This part is the body of a small two-wheel robot and holds everything else; 20,000 are needed a year. Measure from the wheel axis at mid-width. Two gearmotors, 22.5 mm high and centred on the axis, seat on faces 87 mm apart, each with M3 screws 20.6 mm ahead and 8.75 mm above and below, a 4 mm pip 11 mm ahead and a hook 30.3 mm ahead. A 10 mm wheel hub turns at each face, and the tyres' inner sides are 97 mm apart. The caster bolts up against a face 13 mm below and 76.5 mm ahead, with M3 screws 40 mm apart; its ball, 25 mm below the axis, can be knocked rearward with 50 N. An Arduino Uno sits on top, its screws reaching 5 mm through. The deck also takes a 9 g micro servo, and the motor driver's two plugs, 5.8 mm wide, pass down through its middle. Beams on an 8 mm grid with M4 screws attach front and rear. Indoor use brings 30 N side knocks in front.

One folded sheet gives the board deck, both motor faces and the caster flange without joints. I choose 5052-H32, 1.5 mm thick, blanked flat in a die and given six bends of 1.5 mm inner radius, then anodised. The die wants webs of about the sheet's own 1.5 mm. So the 6.5 mm hole beside the deck's middle slot sits at x = 6.6, y = 95.3, which leaves 1.55 mm; at x = 5.6 only 0.55 mm would stand between them.

The gearmotors reach 11.25 mm above the axis and the board screws need 5 mm more. The deck's underside is at 17 mm, which clears both. The walls are 90 mm apart outside, 3.5 mm inside each tyre. Holes of 12.5, 4.5 and 8 mm clear hub, pip and hook.

The side walls run out into ears in front and fins behind, with 4.2 mm holes for the beams. A 30 N knock at an ear's tip gives 126 MPa across the holes.

The corners stay open, so the front wall hangs from its top bend alone. Slots leave 36.8 mm of that bend, and the 50 N caster knock gives about 150 MPa there. That is close to yield and needs a test.

The part in build123d (millimetres):

```python
"""Frame.

The origin is at mid-width, on the front wall's outer face and level with the deck's top.
x runs across, y rearward and z up; a drop is measured down from the deck's top.
The wheel axis lies at y = 86.5, z = -18.5.
"""

import math
from build123d import *

AXLE_Y = 86.5
AXLE_DROP = 18.5  # below the deck
SHEET = 1.5
BEND_R = SHEET  # the least that 5052-H32 bears
OUTER_R = BEND_R + SHEET
FRAME_W = 90
DECK_L = 114.8  # with room for the rearmost holes
WALL_H = 31.5
DECK_HALF = FRAME_W / 2 - OUTER_R
WALL_IN = FRAME_W / 2 - SHEET
M3, M4 = 3, 4
M3_CLEAR = 3.4
GRID = 8  # Makeblock's hole grid
GRID_HOLE = 4.2  # clears M4
CORNER_R = 1
SLOT_W = 3.6
CENTRE_HOLE, CENTRE_D = (0, 56), 12.5
CORNER_HOLES, CORNER_D = [(s * 35.2, 14.5) for s in (1, -1)], 10
MEDIUM_D = 6.5
MEDIUM_HOLES = [(-17.8, 23.5), (-17.8, 95.3), (6.6, 95.3), (12.5, 106.8)]  # the third stands a thickness off the middle slot
UNO_X, UNO_Y = 20.4, 108.7  # its first hole, a thickness off the rear bend
UNO_PATTERN = [(0, 0), (1.27, 48.26), (52.07, 5.08), (52.07, 33.02)]  # Arduino Uno R3 mounting holes, M3
UNO_HOLES = [(UNO_X - x, UNO_Y - y) for x, y in UNO_PATTERN]
FRONT_ROW_Y = 6.4  # its slots stand a thickness off the front bend
FRONT_SLOTS, FRONT_SLOT_L = [(s * 23.8, FRONT_ROW_Y) for s in (1, -1)], 18.4
FRONT_ROW_PITCH = 5
PAIRED_HOLES = [(12.5, 13.2), (18.8, 17.3)]  # on both sides, M3
BOARD_HOLES = [(-17.8, 31.5), (26.6, 43.3), (-24.3, 54.8), (5.5, 87.3), (-17.8, 87.3), *[(-38.8, y) for y in (33.6, 62, UNO_Y)]]  # M3
DECK_TAPS = [*UNO_HOLES, *BOARD_HOLES, *[(s * x, y) for x, y in PAIRED_HOLES for s in (1, -1)], *[(k * FRONT_ROW_PITCH, FRONT_ROW_Y) for k in (-1, 0, 1)]]
DECK_SLOTS = [  # x, y, length, angle
    *[(s * 30.5, 29.5, 13.5, 90) for s in (1, -1)],
    *[(x, 86.5, 23.6, 90) for x in (0, 17.4)],
    (24.5, 55, 23.6, 0),
    (-18.5, 55, 12, 90),
    (-17, 79.3, 9, 90),
]
SERVO_Y = 28.8  # opening for a 9 g micro servo
SERVO_W, SERVO_L = 13, 24.6
SERVO_NOTCH_L = 32.4
SERVO_LEAD = (5.5, 23.5)  # round bay for the servo's lead
ARROW_X, ARROW_TIP_Y = 33.5, 85.5
ARROW_L, ARROW_W = 14, 2.2
ARROW_HEAD_L, ARROW_HEAD_W = 3.6, 4.2
RELIEF_FROM = 36  # degrees into the bend
RELIEF_DROP = 4.3
FRONT_RELIEFS = [(-32, -15.2), (-6.8, 6.8), (15.2, 32)]
REAR_RELIEFS = [(-39.8, -33.8), (21.5, 31.3)]
RIGHT_RELIEFS = [(41.4, 64)]
STEP_Y = 2.5  # where ear and fin leave the wall, from the deck's ends
EAR_R = 12
EAR_Y = -15.7
EAR_DROP = WALL_H - EAR_R
EAR_BORE = 8
EAR_HOLES = 8
FIN_ANGLE = 23
FIN_END_Y = 142.6
FIN_HOLE_Y = 131  # middle of the slot and of both rows
FIN_DROP = 10.5
FIN_HALF = 12  # measured upright
FIN_R = 2.5
L_SLOT = [(14.6, 19), (14.6, 11.5), (27.6, 11.5)]  # y, drop
L_SLOT_W = 3.4
SHAFT_HOLE, PIP_HOLE = 12.5, 4.5  # behind the wheel
HOOK_HOLE = 8
FRONT_HALF = 42.7
FRONT_FLANGE = 16
FLANGE_R = 5
FACE_X, FACE_DROP = 3 * GRID, 8.8
FRONT_WALL_TAPS = [(s * GRID, -8) for s in (1, -1)]  # M4, in x and z
SLIT_X, SLIT_DROP = 15.8, 17
SLIT_L, SLIT_SAG, SLIT_W = 13.6, 1.2, 2
CASTER_Y = 10
CASTER_PITCH = 40
SPARE_X = 4 * GRID
REAR_HALF = 24
REAR_FLANGE = 17
REAR_WALL_TAPS = [(0, -7.5)]  # M4, in x and z
REAR_FLANGE_TAPS = [(s * GRID, 9) for s in (1, -1)]  # M4, in x and from the wall's outer face
MOUNT_X = -20.6
MOUNT_PITCH = 17.5
PIP_X = -11
HOOK_X = -30.3
SIDES = (1, -1)  # left, right


def slope(degrees):
    return math.tan(math.radians(degrees))


def corners_near(sketch, *points):
    return [sketch.vertices().sort_by_distance((*p, 0))[0] for p in points]


def deck_openings():
    """What is punched out of the deck, in x and y."""
    with BuildSketch() as openings:
        with Locations(CENTRE_HOLE):
            Circle(CENTRE_D / 2)
        with Locations(*MEDIUM_HOLES, SERVO_LEAD):
            Circle(MEDIUM_D / 2)
        with Locations(CORNER_HOLES):
            Circle(CORNER_D / 2)
        with Locations(FRONT_SLOTS):
            SlotOverall(FRONT_SLOT_L, SLOT_W)
        for x, y, length, angle in DECK_SLOTS:
            with Locations((x, y)):
                SlotOverall(length, SLOT_W, rotation=angle)
        with Locations((0, SERVO_Y)):
            Rectangle(SERVO_W, SERVO_L)
            SlotOverall(SERVO_NOTCH_L, SLOT_W, rotation=90)
        half = [(ARROW_HEAD_W / 2, ARROW_HEAD_L), (ARROW_W / 2, ARROW_HEAD_L), (ARROW_W / 2, ARROW_L)]
        with Locations([(s * ARROW_X, ARROW_TIP_Y) for s in SIDES]):
            Polygon((0, 0), *half, *[(-x, y) for x, y in reversed(half)], align=None)
    return openings.sketch


def fin_height(y):
    return -FIN_DROP + (y - FIN_HOLE_Y) * slope(FIN_ANGLE)


def side_wall(reliefs=()):
    """A side wall below its bend, with ear and fin, in y and z."""
    ear_top, fin_root = EAR_R - EAR_DROP, DECK_L - STEP_Y
    kink = FIN_HOLE_Y + (FIN_DROP + FIN_HALF - WALL_H) / slope(FIN_ANGLE)
    fin_tips = [(FIN_END_Y, fin_height(FIN_END_Y) + s * FIN_HALF) for s in (-1, 1)]
    steps = [(fin_root, fin_height(fin_root) + FIN_HALF), (STEP_Y, ear_top)]
    with BuildSketch() as wall:
        Polygon((EAR_Y, -WALL_H), (kink, -WALL_H), *fin_tips, steps[0], (DECK_L - OUTER_R, -OUTER_R), (OUTER_R, -OUTER_R), steps[1], (EAR_Y, ear_top), align=None)
        fillet(corners_near(wall, *fin_tips), FIN_R)
        fillet(corners_near(wall, *steps), CORNER_R)
        with Locations((EAR_Y, -EAR_DROP)):
            Circle(EAR_R)
            Circle(EAR_BORE / 2, mode=Mode.SUBTRACT)
            with PolarLocations(GRID, EAR_HOLES):
                Circle(GRID_HOLE / 2, mode=Mode.SUBTRACT)
        with Locations([(y, fin_height(y) + s * GRID) for y in (FIN_HOLE_Y - GRID, FIN_HOLE_Y, FIN_HOLE_Y + GRID) for s in (1, -1)]):
            Circle(GRID_HOLE / 2, mode=Mode.SUBTRACT)
        with Locations((FIN_HOLE_Y, -FIN_DROP)):
            SlotCenterToCenter(2 * GRID / math.cos(math.radians(FIN_ANGLE)), GRID_HOLE, rotation=FIN_ANGLE, mode=Mode.SUBTRACT)
        for (y0, d0), (y1, d1) in zip(L_SLOT, L_SLOT[1:]):
            SlotCenterPoint(((y0 + y1) / 2, -(d0 + d1) / 2), (y1, -d1), L_SLOT_W, mode=Mode.SUBTRACT)
        for x, z, d in [(0, 0, SHAFT_HOLE), (PIP_X, 0, PIP_HOLE), (HOOK_X, 0, HOOK_HOLE), *[(MOUNT_X, s * MOUNT_PITCH / 2, M3_CLEAR) for s in SIDES]]:
            with Locations((AXLE_Y + x, z - AXLE_DROP)):
                Circle(d / 2, mode=Mode.SUBTRACT)
        if reliefs:
            add(relief_notches(reliefs), mode=Mode.SUBTRACT)
    return wall.sketch


def relief_notches(reliefs):
    """Where the slots of a bend reach into the wall below it."""
    with BuildSketch() as notches:
        for start, end in reliefs:
            with Locations(((start + end) / 2, -RELIEF_DROP / 2)):
                Rectangle(end - start, RELIEF_DROP)
    return notches.sketch


def front_wall():
    """The front wall between its bends, in x and z."""
    half = [(FRONT_HALF, OUTER_R - WALL_H), (FRONT_HALF, EAR_R - EAR_DROP), (DECK_HALF, -OUTER_R)]
    with BuildSketch() as wall:
        Polygon(*half, *[(-x, z) for x, z in reversed(half)], align=None)
        with Locations([(s * FACE_X, -FACE_DROP - k * GRID) for s in SIDES for k in (0, 2)]):
            Circle(GRID_HOLE / 2, mode=Mode.SUBTRACT)
        for s in SIDES:
            x = s * SLIT_X
            slit = Edge.make_three_point_arc((x - SLIT_L / 2, -SLIT_DROP), (x, -SLIT_DROP - SLIT_SAG), (x + SLIT_L / 2, -SLIT_DROP))
            SlotArc(slit, SLIT_W, mode=Mode.SUBTRACT)
        add(relief_notches(FRONT_RELIEFS), mode=Mode.SUBTRACT)
    return wall.sketch


def rear_wall():
    """The tapered rear wall between its bends, in x and z."""
    half = [(REAR_HALF, OUTER_R - WALL_H), (DECK_HALF, -RELIEF_DROP - SHEET), (DECK_HALF, -OUTER_R)]
    with BuildSketch() as wall:
        Polygon(*half, *[(-x, z) for x, z in reversed(half)], align=None)
        add(relief_notches(REAR_RELIEFS), mode=Mode.SUBTRACT)
    return wall.sketch


def flange(half, reach):
    """An inward flange, in x and the distance from its wall's outer face."""
    with BuildSketch() as plate:
        with Locations((0, (reach + OUTER_R) / 2)):
            Rectangle(2 * half, reach - OUTER_R)
        fillet(plate.vertices().group_by(Axis.Y)[-1], FLANGE_R)
    return plate.sketch


def front_flange():
    with BuildSketch() as plate:
        add(flange(FRONT_HALF, FRONT_FLANGE))
        with Locations([(s * CASTER_PITCH / 2, CASTER_Y) for s in SIDES]):
            Circle(M3_CLEAR / 2, mode=Mode.SUBTRACT)
        with Locations([(s * SPARE_X, CASTER_Y) for s in SIDES]):
            Circle(GRID_HOLE / 2, mode=Mode.SUBTRACT)
    return plate.sketch


def bend(centre, start_way, end_way, along, span, reliefs=()):
    """A quarter bend about the line through centre, over span along it, less its relief slots."""
    axis = Axis(centre, Vector(start_way).cross(Vector(end_way)))
    plane = Plane(centre, x_dir=along, z_dir=Vector(along).cross(Vector(start_way)))
    edges = [span[0], *[e for relief in reliefs for e in relief], span[1]]
    with BuildPart() as corner:
        for runs, angle in (([span], RELIEF_FROM), (zip(edges[::2], edges[1::2]), 90)):
            with BuildSketch(plane):
                for start, end in runs:
                    with Locations(((start + end) / 2, BEND_R + SHEET / 2)):
                        Rectangle(end - start, SHEET)
            revolve(axis=axis, revolution_arc=angle)
    return corner.part


x_way, y_way, up, down = (1, 0, 0), (0, 1, 0), (0, 0, 1), (0, 0, -1)
rear, low = DECK_L - OUTER_R, OUTER_R - WALL_H
front_face, rear_face = Plane.XZ, Plane.XZ.offset(-DECK_L)
rear_flange = Plane((0, DECK_L, -WALL_H), x_dir=x_way, z_dir=down)
with BuildPart() as frame:
    with BuildSketch():
        with Locations((0, DECK_L / 2)):
            Rectangle(2 * DECK_HALF, DECK_L - 2 * OUTER_R)
        add(deck_openings(), mode=Mode.SUBTRACT)
    extrude(amount=SHEET, dir=down)
    for side, reliefs in zip(SIDES, ((), RIGHT_RELIEFS)):
        add(bend((side * DECK_HALF, 0, -OUTER_R), up, (side, 0, 0), y_way, (OUTER_R, rear), reliefs))
        extrude(Plane.YZ.offset(side * WALL_IN) * side_wall(reliefs), SHEET, dir=(side, 0, 0))
    add(bend((0, OUTER_R, -OUTER_R), up, (0, -1, 0), x_way, (-DECK_HALF, DECK_HALF), FRONT_RELIEFS))
    extrude(front_face * front_wall(), SHEET, dir=y_way)
    add(bend((0, OUTER_R, low), (0, -1, 0), down, x_way, (-FRONT_HALF, FRONT_HALF)))
    extrude(Plane.XY.offset(-WALL_H) * front_flange(), SHEET, dir=up)
    add(bend((0, rear, -OUTER_R), up, y_way, x_way, (-DECK_HALF, DECK_HALF), REAR_RELIEFS))
    extrude(rear_face * rear_wall(), SHEET, dir=(0, -1, 0))
    add(bend((0, rear, low), y_way, down, x_way, (-REAR_HALF, REAR_HALF)))
    extrude(rear_flange * flange(REAR_HALF, REAR_FLANGE), SHEET, dir=up)
    for face, taps, d in ((Plane.XY, DECK_TAPS, M3), (front_face, FRONT_WALL_TAPS, M4), (rear_face, REAR_WALL_TAPS, M4), (rear_flange, REAR_FLANGE_TAPS, M4)):
        with Locations(face), Locations(taps):
            Hole(d / 2, OUTER_R)

result = frame.part
```
